Design the shaft of a 20 N m stepper motor whose rotor has ring magnets, magnetised along the axis, sitting directly round it. Stations run rearwards from the motor's mounting face.
- Driven hub: 19 h6, shaft end at -41, key 6 x 6 x 30 flush with the end
- Seal lip on 20 mm, between stations -1.75 and 5.25
- Front bearing, bore 20, at 7 to 21, stopped at its rear; inner ring 28.6 across
- Rotor sheets, bore 25, from 24 to 168, pushed on from the rear; tabs 3.9 wide reach in to 11.2 from the axis
- Loose bush, bore 17.05, from 168 to 173, pressing on the sheets
- Rear bearing, bore 17, at 173 to 185
- 220 N across at -20; 60 N along
- Rotor teeth are ground on this shaft to 0.01 run-out
- 6,000 a year

Ordinary steel would carry the magnets' flux past the rotor teeth, so I use non-magnetic 303 stainless. It is strong enough: at the keyway the largest circle left is 15.5 mm, and 20 N m twists it with 27 MPa.

The shaft is turned from bar and its four fitted diameters are ground between centres. The centre holes stay in for grinding the rotor. Relief grooves at the shoulders let the wheel run out.

A 28 mm collar from 21 to 24 stops the front bearing on one side and locates the rotor on the other, and stays within the inner ring. The output end is 1 mm smaller than the bearing journal, with a short cone between, so seal and bearing pass over it.

A 4 mm groove takes the sheets' tabs. The 24.97 mm body ends 0.3 mm short of the stack's rear face, so the bush presses on the stack and not on the shaft.

CAD program (CadQuery, mm):

```python
"""Shaft."""

import math
import cadquery as cq

CORE_Z = 21
SHEET = 0.5
STATOR_SHEETS = 300
CORE_L = STATOR_SHEETS * SHEET
CORE_END = CORE_Z + CORE_L
REGISTER_L = 2
LEAD_IN = 0.5
ROTOR_Z = CORE_Z + REGISTER_L + 1
STACKS = 4
SEGMENT_SHEETS = 31
SEGMENT_L = SEGMENT_SHEETS * SHEET
MAGNET = (60, 25.2, 3.5)  # outside, bore, thickness
SPACER = (60, 25.2, 2)  # outside, bore, thickness
STACK_PITCH = 2 * SEGMENT_L + MAGNET[2] + SPACER[2]
ROTOR_END = ROTOR_Z + STACKS * STACK_PITCH - SPACER[2]
ROTOR_BORE = 25
FRONT_BEARING = (20, 47, 14, 28.6)  # bore, outside, width, inner ring
REAR_BEARING = (17, 40, 12, 24.4)
JOURNAL_GRIP = 0.01
REAR_BEARING_Z = CORE_END + 2
WAVE_Z = REAR_BEARING_Z + REAR_BEARING[2]
SHAFT_D = 18.99
SHAFT_OUT = 41
SHAFT_STEP = 5.5
SHAFT_END = WAVE_Z
COLLAR_D = 28
SHAFT_BODY_D = 24.97
SHAFT_BODY_END = ROTOR_END - 0.3
RELIEF_GROOVE = (1.1, 0.3)  # at the ground shoulders: width, depth
CENTRE_HOLE = (2, 4.25, 5)  # drill, mouth, depth
KEY = (6, 6, 30)
KEYWAY_W = 5.97
KEY_FLOOR = 6
INDEX_GROOVE = (4, 11)  # width, distance from the axis


def slope(degrees):
    return math.tan(math.radians(degrees))


def shaft_profile():
    """Radius and station along the outside, from the output end to the rear end."""
    end, front, rear = SHAFT_D / 2, (FRONT_BEARING[0] + JOURNAL_GRIP) / 2, (REAR_BEARING[0] + JOURNAL_GRIP) / 2
    collar, body, c = COLLAR_D / 2, SHAFT_BODY_D / 2, LEAD_IN
    return [(end - c, -SHAFT_OUT), (end, c - SHAFT_OUT), (end, -SHAFT_STEP - 1), (front, -SHAFT_STEP), (front, CORE_Z), (collar, CORE_Z),
            (collar, ROTOR_Z), (body, ROTOR_Z), (body, SHAFT_BODY_END - c), (body - c, SHAFT_BODY_END), (rear, SHAFT_BODY_END), (rear, SHAFT_END - c), (rear - c, SHAFT_END)]


def shaft_reliefs():
    """Floor radius and first station of the groove at each ground shoulder."""
    width, depth = RELIEF_GROOVE
    return [(FRONT_BEARING[0] / 2 - depth, CORE_Z - width), (ROTOR_BORE / 2 - depth, ROTOR_Z), (REAR_BEARING[0] / 2 - depth, SHAFT_BODY_END)]


drill, mouth, depth = CENTRE_HOLE[0] / 2, CENTRE_HOLE[1] / 2, CENTRE_HOLE[2]
centre = [(0, depth + drill / slope(59)), (drill, depth), (drill, (mouth - drill) / slope(30)), (mouth, 0)]
shaft = (
    cq.Workplane("XZ")
    .polyline([*[(r, z - SHAFT_OUT) for r, z in centre], *shaft_profile(), *[(r, SHAFT_END - z) for r, z in centre[::-1]]])
    .close()
    .revolve(360, (0, 0, 0), (0, 1, 0))
)
for r, z in shaft_reliefs():
    shaft = shaft.cut(cq.Workplane("XY", origin=(0, 0, z)).circle(COLLAR_D).circle(r).extrude(RELIEF_GROOVE[0]))

# keyway, open at the end
keyway = (
    cq.Workplane("YZ", origin=(KEY_FLOOR, 0, -SHAFT_OUT))
    .slot2D(2 * KEY[2], KEYWAY_W, 90)
    .extrude(KEY[1])
)
# groove for the tabs of the rotor sheets
index_groove = (
    cq.Workplane("YZ", origin=(INDEX_GROOVE[1], 0, (ROTOR_Z + REAR_BEARING_Z) / 2))
    .slot2D(REAR_BEARING_Z - ROTOR_Z + INDEX_GROOVE[0], INDEX_GROOVE[0], 90)
    .extrude(COLLAR_D)
)

result = shaft.cut(keyway).cut(index_groove)
```
